- Carries charging current through the lid of a mower's sealed housing, up to a terminal post.
- Datum: lid's top face; height upward, on one vertical axis.
- Lid: plastic, 4 mm thick, 12.4 mm hole with a seat for a 14 x 2 mm O-ring. A hexagonal rim round it, 30.3 mm across flats and 5 mm high, resists turning.
- Below: a 28 x 3 mm washer with a 9 mm hole, and an M8 cable lug 1 mm thick between two nuts 6.8 mm high.
- Above: the post's flat end, 12 mm across, at 31 mm. An M6 screw through it reaches 10 mm further down. A rubber bush round the post, 40 mm across and squeezed by the post's 20 mm shoulder, needs a seat at the same height.
- Loads: 12.5 A; 50 N sideways at 48 mm; tightening of nuts and screw.
- Damp air above the lid.
- 800 a year.

Current, thread and seal all lie on one axis, so this is a turned part. Free-cutting brass conducts well and threads cleanly; tin keeps its contact faces from tarnishing. The bar is hexagonal, 30 mm across flats, and stays so on an 8 mm foot that drops into the lid's rim. Tightening can't turn the pillar, and no flats need milling.

Under the foot a 12 mm spigot is as long as the lid is thick. The washer stops against it, so the nut can't crush the plastic. The M8 stud is 20 mm long, for 17.6 mm of washer, nuts and lug. Its relief of 6.2 mm has 30 mm², so 12.5 A is only 0.4 A/mm².

Above the foot the body narrows to 22 mm and ends at 31 mm, wide enough to back the bush under the post's shoulder. The M6 thread there is 15 mm deep. A 50 N push at 48 mm tips the foot about its edge, 15 mm out, and adds 160 N to the stud.

The part in build123d (millimetres):

```python
"""Charge pillar. Turned from hexagon bar, which stays on its foot. Heights count from the floor: the lid's top face is at z = 350."""

import math
from build123d import *

SUB = Mode.SUBTRACT
PITCH = {3: 0.5, 4: 0.7, 5: 0.8, 6: 1, 8: 1.25}  # metric coarse threads
SKIN = 2.5
NOSE_Z = 150
BODY_ROWS = [  # the mower's hull: x, the height of its middle over NOSE_Z, then points further out
    (-670, 183, 150, 181, 212, 214, 370, 189, 422, 105, 462),
    (-600, 193, 150, 191, 214, 216, 374, 190, 420, 105, 462),
    (-500, 203, 152, 201, 216, 215, 377, 186, 420, 105, 462),
    (-420, 211, 155, 209, 220, 212, 381, 179, 421, 105, 464),
    (-300, 220, 160, 218, 230, 210, 388, 171, 424, 105, 468),
    (-250, 221, 160, 219, 235, 211, 386, 173, 424, 105, 468),
    (-231, 223, 159, 221, 234, 212, 349, 187, 401, 108, 453),
    (-212, 225, 158, 224, 232, 214, 306, 200, 376, 112, 439),
    (-160, 229, 155, 229, 228, 219, 303, 202, 377, 114, 439),
    (0, 229, 150, 229, 224, 221, 289, 204, 366, 114, 434),
    (230, 229, 150, 229, 214, 220, 265, 202, 346, 114, 424)]
REAR_STEP = 7  # the rear cover stands so far proud of the hull
TOP_Z = NOSE_Z + BODY_ROWS[-1][1] + REAR_STEP
POST_BUSH_T = 2.5
PILLAR_AF = 30
PILLAR_SPIGOT = 12
WALL = 4
LID_TOP = 350


def corners(points, inset=0):
    """Start, middle and end of the arc at each corner (x, y, radius) of a polygon, moved inward by inset."""
    spots = [Vector(*p[:2]) for p in points]
    hand = math.copysign(1, sum(a.cross(b).Z for a, b in zip(spots, spots[1:] + spots[:1])))
    arcs = []
    for k, spot in enumerate(spots):
        come, go = (spot - spots[k - 1]).normalized(), (spots[(k + 1) % len(spots)] - spot).normalized()
        turn = math.atan2(come.cross(go).Z, come.dot(go))
        inward = Vector(0, 0, hand).cross(come + go).normalized()
        spot = spot + inward * (inset / math.cos(turn / 2))
        radius = max(points[k][2] - inset * math.copysign(1, hand * turn), 0.5) if len(points[k]) > 2 and points[k][2] else 0
        back = radius * abs(math.tan(turn / 2))
        arcs.append((spot - come * back, spot + (go - come).normalized() * (radius / math.cos(turn / 2) - radius), spot + go * back))
    return arcs


def outline(points, inset=0, height=0):
    """A closed wire round a polygon with rounded corners; height is a number or a function of x."""
    arcs = [[Vector(p.X, p.Y, height(p.X) if callable(height) else height) for p in arc] for arc in corners(points, inset)]
    edges = []
    for arc, after in zip(arcs, arcs[1:] + arcs[:1]):
        if (arc[0] - arc[2]).length > 1e-6:
            edges.append(Edge.make_three_point_arc(*arc))
        edges.append(Edge.make_line(arc[2], after[0]))
    return Wire(edges)


def turned(profile):
    """A body of revolution about z from its half section (diameter, z)."""
    with BuildPart() as part:
        with BuildSketch(Plane.XZ):
            add(Face(outline([(p[0] / 2, *p[1:]) for p in profile])))
        revolve(axis=Axis.Z)
    return part.part


def rod(steps, edge=0.5):
    """The outside of a turned piece (diameter, z) with both ends chamfered."""
    (d0, z0), (d1, z1) = steps[0], steps[-1]
    return [(d0 - 2 * edge, z0), (d0, z0 + edge), *steps[1:-1], (d1, z1 - edge), (d1 - 2 * edge, z1)]


def solid(outside):
    return [(0, outside[0][1]), *outside, (0, outside[-1][1])]


def tap_drill(d, depth):
    """Diameter and depth of the hole that is drilled for a blind thread."""
    return d - PITCH[d], depth + 3 * PITCH[d]


def tapped(d, depth):
    """A blind tapped hole down from z = 0."""
    core, deep = tap_drill(d, depth)
    return turned([(0, 0), (d, 0), (d, -depth), (core, -depth), (core, -deep), (0, -deep - 0.3 * core)])


PILLAR_TOP = TOP_Z - SKIN - POST_BUSH_T
STUD_Z, STUD_L = LID_TOP - WALL, 20  # the washer seats on the spigot, so the nut can't crush the lid
CHARGE_PILLAR = rod([(8, STUD_Z - STUD_L), (8, STUD_Z - 2.5), (6.2, STUD_Z - 2.5), (6.2, STUD_Z), (PILLAR_SPIGOT, STUD_Z), (PILLAR_SPIGOT, LID_TOP),
                     (PILLAR_AF + 5, LID_TOP), (PILLAR_AF + 5, LID_TOP + 8), (22, LID_TOP + 12), (22, PILLAR_TOP)], 0.8)

with BuildPart() as part:
    with BuildSketch(Plane.XY.offset(STUD_Z - STUD_L)):
        RegularPolygon(PILLAR_AF / 2, 6, major_radius=False)
    extrude(amount=PILLAR_TOP - STUD_Z + STUD_L)
    add(turned(solid(CHARGE_PILLAR)), mode=Mode.INTERSECT)
    with Locations((0, 0, PILLAR_TOP)):
        add(tapped(6, 15), mode=SUB)

result = part.part
```
